Background: a toy robot finds walls with infrared lamps, and each needs a holder that keeps it level on the circuit board. A pupil fits it while soldering. Datum: the back of the lamp's flange, on the lamp's axis.
- Lamp: 5 mm, with a flange 5.8 mm across and 1 mm thick. Its tip is 8.6 mm ahead of the datum. Two leads, 0.5 mm square and 2.54 mm apart, leave straight backward.
- Board: 4 mm below the axis. The leads go down into it 2.6 mm behind the datum.
- At the middle lamp the board narrows to 7.6 mm at its end, 4.2 mm ahead of the datum, where its corners are rounded by 0.6 mm.
- Light must not leak backward to the receiver, which looks forward from 27 mm above the axis and 18 to 32 mm behind the datum.
- No screws or glue for the pupil.
- 90,000 a year.

The lamp's own leads can do the fastening. They pass through two 1 mm holes in a 2 mm wall behind the flange, and are then bent down in two channels, 1.2 mm wide, to the board. Once soldered they trap the holder.

A closed hood reaches 8.6 mm forward, level with the lamp's tip, and fits the flange with 0.1 mm to spare. With the wall behind, it keeps the lamp level. It also hides the lamp from the receiver, which looks from above and behind: two jaws that held only the flange, 2.8 mm long, would leave 5.8 mm of the lamp bare in plain sight of it, and would leak at the sides too. The hood is 5.9 mm inside at the flange and 6.1 mm at its mouth. The leads find their holes before the lamp enters, and the pupil can draw it home by them.

The body is 7.5 mm wide, which gives the hood sides of 0.8 mm at the flange and 0.7 mm at the mouth. But for the rounded corners, that is inside the narrow end of the board at the middle lamp, where the hood runs on 4.4 mm past the board; at the outer two, its front corners overhang the slanting edges by 4 to 5 mm. It is 8 mm high, which puts the lamp's axis at 4 mm. It runs 6.4 mm back along the board so that it doesn't tip, and its top slopes away behind, where nothing is needed. It is moulded in ABS blackened with carbon, which lets no light through the wall or the hood; some black dyes pass infrared. The mould parts behind the flange, and everything pulls along the lamp's axis without slides. The hood's wider mouth is the draft for its core; its outside is straight, so that it lies flat on the board.

The part in build123d (millimetres):

```python
"""Emitter holder."""

from functools import cache
from build123d import *

SEAT_DRAFT = 0.6  # degrees of draft, on the body and in the channels
LEAD_PITCH = 2.54
PAD_HOLE_D = 1
EMITTER_Z = 4
LAMP_FLANGE_D = 5.8
HOLDER_WIDTH, HOLDER_LENGTH, HOLDER_TOP, HOLDER_HEEL, HOOD_LENGTH, HOOD_MOUTH_D, LEAD_SLOT = 7.5, 6.4, 2, 2, 8.6, 6.1, 1.2


@cache
def make_emitter_holder():
    """Lies on the circuit board at y = 0 and holds a lamp along +z, with the back of its flange on z = 0. The brief's datum is at (0, 4, 0)."""
    with BuildPart() as holder:
        with BuildSketch() as face:
            Rectangle(HOLDER_WIDTH, 2 * EMITTER_Z, align=(Align.CENTER, Align.MIN))
        extrude(amount=-HOLDER_LENGTH, taper=SEAT_DRAFT)
        with BuildSketch(Plane.YZ):
            Polygon((2 * EMITTER_Z, -HOLDER_TOP), (HOLDER_HEEL, -HOLDER_LENGTH), (2 * EMITTER_Z, -HOLDER_LENGTH), align=None)
        extrude(amount=HOLDER_WIDTH, both=True, mode=Mode.SUBTRACT)
        extrude(face.sketch, amount=HOOD_LENGTH)
        with Locations((0, EMITTER_Z)):  # the hood aims the lamp by its flange and hides it out to its tip; it widens toward its mouth as draft
            Cone(LAMP_FLANGE_D / 2 + 0.05, HOOD_MOUTH_D / 2, HOOD_LENGTH, align=(Align.CENTER, Align.CENTER, Align.MIN), mode=Mode.SUBTRACT)
        with Locations((0, EMITTER_Z)):  # the leads pass the wall, and are bent down in two channels behind it
            with GridLocations(LEAD_PITCH, 0, 2, 1):
                Hole(PAD_HOLE_D / 2)
        with BuildSketch(Plane.XY.offset(-HOLDER_TOP)):
            with GridLocations(LEAD_PITCH, 0, 2, 1):
                Rectangle(LEAD_SLOT, 5 * EMITTER_Z)
        extrude(amount=-HOLDER_LENGTH, taper=-SEAT_DRAFT, mode=Mode.SUBTRACT)
    return holder.part


result = make_emitter_holder()
```
